- Foot of one side pillar of a tray robot: it stands on a steel deck and holds two aluminium profiles, 20 x 40 mm, against its outer face.
- Datum: middle of the foot on the deck; y rearward, z up.
- The profiles are 936 mm long, lean back 4.2 degrees and stand flat on the deck on mitred ends. Their outer slots cross z 30 at y ±57, and hold 3 mm nut bars with M5 threads, 1.5 mm behind the profile's face.
- Deck: 4.76 mm thick, with 6.6 mm holes at y ±35 for M6 x 16 screws from below, and 5.2 mm holes at y ±20 for 5 x 40 spring pins that stand 5 mm out of the foot.
- A lining overhead leaves room 70 mm high and 40 mm thick.
- Load per foot, from someone pushing the robot's head: 40 N m fore and aft, or 16 N m sideways.
- Two per robot, 4,000 a year.

One block per pillar, not one per profile, joins both profiles into a single foot and sets their spacing by its holes. These are 5.5 mm wide and 36 mm apart in height, so M5 screws leave a profile 0.5 / 36, or 0.8 degrees, of play either way: 13 mm at its top. The profiles' mitred ends set the exact lean, and are held flush with the block's underside while the screws are tightened. The block is sawn from 6061-T6 flat bar, then drilled and tapped in a jig.

The size is 30 x 134 x 60 mm. Each profile gets two M5 screws, at heights of 12 and 48 mm. The upper holes sit 2.6 mm further back than the lower ones, which is the 4.2 degree lean over 36 mm. M5 x 35 screws pass the 30 mm block and reach right through the nut bar.

Underneath are two M6 threads 14 mm deep and two blind 5 mm holes that grip the pins. Sideways the block tips over its edge, 15 mm from the screws: 16,000 / (2 x 15) = 530 N on each. Fore and aft the far screw takes 40,000 x 102 / (32² + 102²) = 360 N. Both are small for M6.

The model, in CadQuery:

```python
"""Upright block, with its origin in the middle of the foot on the deck.

FOOT_LEVELS, frame_y and slot_spots count z from the floor, 301 below the deck, and y from the robot's middle.
"""

import math
import cadquery as cq

CLEAR = {2.9: 3.2, 3: 3.4, 3.5: 4.0, 4: 4.5, 4.2: 4.8, 5: 5.5, 6: 6.6}  # clearance holes
PITCH = {3: 0.5, 4: 0.7, 5: 0.8, 6: 1.0}
SIDES = (1, -1)  # rear, then front
WAIST_Z = 301
PILLAR_Z = 460
LEAN = 4.2
FRAME_SHIFT = 6  # trays and uprights stand this far behind a pillar's middle
THREAD_DEPTH = 14
UPRIGHT_W = 20
UPRIGHT_SPREAD = 47
SLOT_Y = UPRIGHT_SPREAD + UPRIGHT_W / 2 / math.cos(math.radians(LEAN))  # the outer slots, which take the nut bars
FOOT_W, FOOT_L, FOOT_H, FOOT_BOLTS, FOOT_PINS = 30, 134, 60, 70, 40
FOOT_LEVELS = (WAIST_Z + 12, WAIST_Z + FOOT_H - 12)
SPRING_PIN_D = 5
SPRING_PIN_L = 40


def tan(degrees):
    return math.tan(math.radians(degrees))


def frame_y(z):
    """Middle between a pillar's two uprights at height z."""
    return FRAME_SHIFT + (z - PILLAR_Z) * tan(LEAN)


def drilling(diameter, depth):
    """What a 118 degree drill takes out along z, to depth at its tip."""
    return turned([(diameter / 2, -1), (diameter / 2, depth - diameter / 2 / tan(59)), (0.01, depth)])


def tapping(size, depth):
    """A blind thread at its major diameter, with the tap drill's hole beyond it."""
    thread = cq.Workplane("XY").circle(size / 2).extrude(depth)
    return thread.union(drilling(size - PITCH[size], depth + 4 * PITCH[size]))


def turned(points):
    """A solid of revolution about z through (radius, z)."""
    return (
        cq.Workplane("XZ")
        .polyline([(0, points[0][1]), *points, (0, points[-1][1])])
        .close()
        .revolve(360, (0, 0, 0), (0, 1, 0))
    )


FOOT_Y = frame_y(WAIST_Z + FOOT_H / 2)


def slot_spots(levels):
    """(y, z) of the screws that go into a pillar's two outer slots."""
    return [(frame_y(z) + s * SLOT_Y, z) for z in levels for s in SIDES]


screw_holes = (
    cq.Workplane("YZ")
    .pushPoints([(y - FOOT_Y, z - WAIST_Z) for y, z in slot_spots(FOOT_LEVELS)])
    .circle(CLEAR[5] / 2)
    .extrude(FOOT_W, both=True)
)

block = cq.Workplane("XY").box(FOOT_W, FOOT_L, FOOT_H, centered=(True, True, False)).cut(screw_holes)
for s in SIDES:
    block = block.cut(tapping(6, THREAD_DEPTH).translate((0, s * FOOT_BOLTS / 2, 0)))
    block = block.cut(drilling(SPRING_PIN_D, SPRING_PIN_L).translate((0, s * FOOT_PINS / 2, 0)))

result = block
```
